Design the belly cover of a highway drone. It keeps spray and dirt off the electronics above the lower frame plate.

Positions are in plan from the body's centre, x forward and y left:
- The plate measures 550 x 444 mm with 100 mm corners. The cover must not stand out beyond it.
- Twelve stand-offs with M4 threads reach 15 mm below the plate, at x = ±85 and ±125 with y = ±100, and at x = -62.5 and 22.5 with y = ±38. The cover rests against their ends.
- Cables pass down at (-20, 0), (-105, 100) and (-168, -104), each through a 12 mm way.
- Four leg sockets, 41 mm thick, pass through. Their axes meet the plate at x = ±192, y = ±145.5 and lean outward by 19 degrees going down. Measured down the axis from the plate, each socket is 41 mm thick for 18 mm, narrows to 24 mm at 36 mm and ends at 70 mm. The legs go into them after the cover is on. Separate foam closes the gap round them.
- Outdoor use. Other parts are screwed up against it at the stand-offs.
- 50 a year.

A shallow tray of this size, 50 a year, suits vacuum forming: one plug, no matched mould. I form it in 1.4 mm ABS, trim it with a router and paint it against sunlight.

The tray is 16.1 mm deep. With its floor on the 15 mm stand-offs, the rim stops 0.3 mm short of the plate, so the screws pull on the stand-offs and do not bend the rim. The side starts almost upright, 0.3 mm inside the plate's outline, and then rounds in to the floor over 19 mm. That draft releases it from the plug and avoids a sharp corner where the sheet would thin.

The sockets lean, so they need more room outboard than fore and aft as the cover goes up over them. I cut slots 48 mm wide and 58 mm long, centred 11 mm outboard of where each axis meets the plate. The screw holes are 5 mm for M4, which allows for the spread of a formed part.

CAD program (build123d, mm):

```python
"""Lower shell, drawn upside down: origin at the body's centre in the plane of the rim, x forward, y right and z down to the floor. So y is the reverse of the brief's."""

import math
from build123d import *

ARM_Z = 582  # arm axes above the ground
M4_CLEAR = 4.5
SIDES = (1, -1)
Z = Vector(0, 0, 1)
ON_BASE = (Align.CENTER, Align.CENTER, Align.MIN)
FRAME_GAP = 48  # between the frame plates
BODY_L, BODY_W, BODY_R, PLATE_T = 550, 444, 100, 2.28
FLOOR_Z = ARM_Z - FRAME_GAP / 2
UNDER_Z = FLOOR_Z - PLATE_T
SHELL_STANDOFF, SHELL_WALL, SHELL_GAP = 15, 1.4, 0.3
BELLY_Z = UNDER_Z - SHELL_STANDOFF - SHELL_WALL
SHELL_H = UNDER_Z - SHELL_GAP - BELLY_Z
SHELL_ROWS = [(0.3, 0), (0.7, 4), (1.6, 8), (4, 12), (8, 14.8), (13, SHELL_H - 0.4), (19, SHELL_H)]  # inset from the body's outline, depth
BELLY_SCREWS = [(sx * x, sy * 100) for sx in SIDES for sy in SIDES for x in (85, 125)]
CAMERA_AT = (-105, 100)
WIRE_WAY_D = 12
LEG_X = 192
TRACK = 660
SPLAY = 19
FOAM_D = 40
SKID_Z = FOAM_D / 2
SOCKET_UP = (UNDER_Z - SKID_Z) / math.cos(math.radians(SPLAY))
SOCKET_Y = TRACK / 2 - SOCKET_UP * math.sin(math.radians(SPLAY))
SOCKET_SLOT_W, SOCKET_SLOT_L, SOCKET_SLOT_Y = 48, 58, SOCKET_Y + 11
COLUMN_X = -20
COLUMN_D = 76
CHEEK_T = 9
CHEEK_SCREW_Y = 38
CHEEK_X = (COLUMN_D + CHEEK_T) / 2


def hole(at, along, d, depth, **more):
    """A drilled hole: where it starts, which way it runs, its diameter and its full-diameter depth."""
    return {"at": list(at), "along": list(along), "d": d, "depth": depth, **more}


def rod(at, along, d, length, mode=Mode.ADD):
    with Locations(Plane(tuple(at), z_dir=tuple(along))):
        Cylinder(d / 2, length, align=ON_BASE, mode=mode)


def drill(holes):
    for h in holes:
        rod(h["at"], h["along"], h.get("ream", h["d"]), h["depth"], Mode.SUBTRACT)
        if "tap" in h:
            rod(h["at"], h["along"], h["tap"], h["tap_depth"], Mode.SUBTRACT)
        if h.get("blind"):
            with Locations(Plane(Vector(h["at"]) + Vector(h["along"]) * h["depth"], z_dir=tuple(h["along"]))):
                Cone(h["d"] / 2, 0, 0.3 * h["d"], align=ON_BASE, mode=Mode.SUBTRACT)


CHEEK_SCREWS = [(COLUMN_X + sx * CHEEK_X, sy * CHEEK_SCREW_Y) for sx in SIDES for sy in SIDES]
VALVE_WAY = (-168, -104)
WIRE_WAYS = [(COLUMN_X, 0), CAMERA_AT, VALVE_WAY]


def body_plan(inset=0.0):
    with BuildSketch() as sketch:
        RectangleRounded(BODY_L - 2 * inset, BODY_W - 2 * inset, max(BODY_R - inset, 0) if inset < 25 else 75 - 0.45 * (inset - 25))
    return sketch.sketch


def inside_rows(rows, wall):
    """The rows of a formed skin's inner face."""
    out = []
    for k, (inset, z) in enumerate(rows):
        before, after = rows[max(k - 1, 0)], rows[min(k + 1, len(rows) - 1)]
        slope = 0 if k == len(rows) - 1 else math.atan2(after[1] - before[1], after[0] - before[0])
        out.append((inset + wall * math.sin(slope), z - wall * math.cos(slope) * (k > 0)))
    return out


def plans(rows):
    return [Plane.XY.offset(z) * body_plan(inset) for inset, z in rows]


def formed_skin(rows, wall):
    loft(plans(rows))
    loft(plans(inside_rows(rows, wall)), mode=Mode.SUBTRACT)


SHELL_HOLES = [(x, -y, d) for places, d in ((BELLY_SCREWS + CHEEK_SCREWS, M4_CLEAR + 0.5), (WIRE_WAYS, WIRE_WAY_D)) for x, y in places]


def socket_slots():
    with BuildSketch() as sketch:
        with Locations([(sx * LEG_X, sy * SOCKET_SLOT_Y) for sx in SIDES for sy in SIDES]):
            SlotOverall(SOCKET_SLOT_L, SOCKET_SLOT_W, rotation=90)
    return sketch.sketch


with BuildPart() as part:
    formed_skin(SHELL_ROWS, SHELL_WALL)
    extrude(Plane.XY.offset(SHELL_H) * socket_slots(), 6, dir=-Z, mode=Mode.SUBTRACT)
    drill([hole((x, y, SHELL_H), -Z, d, 3) for x, y, d in SHELL_HOLES])

result = part.part
```
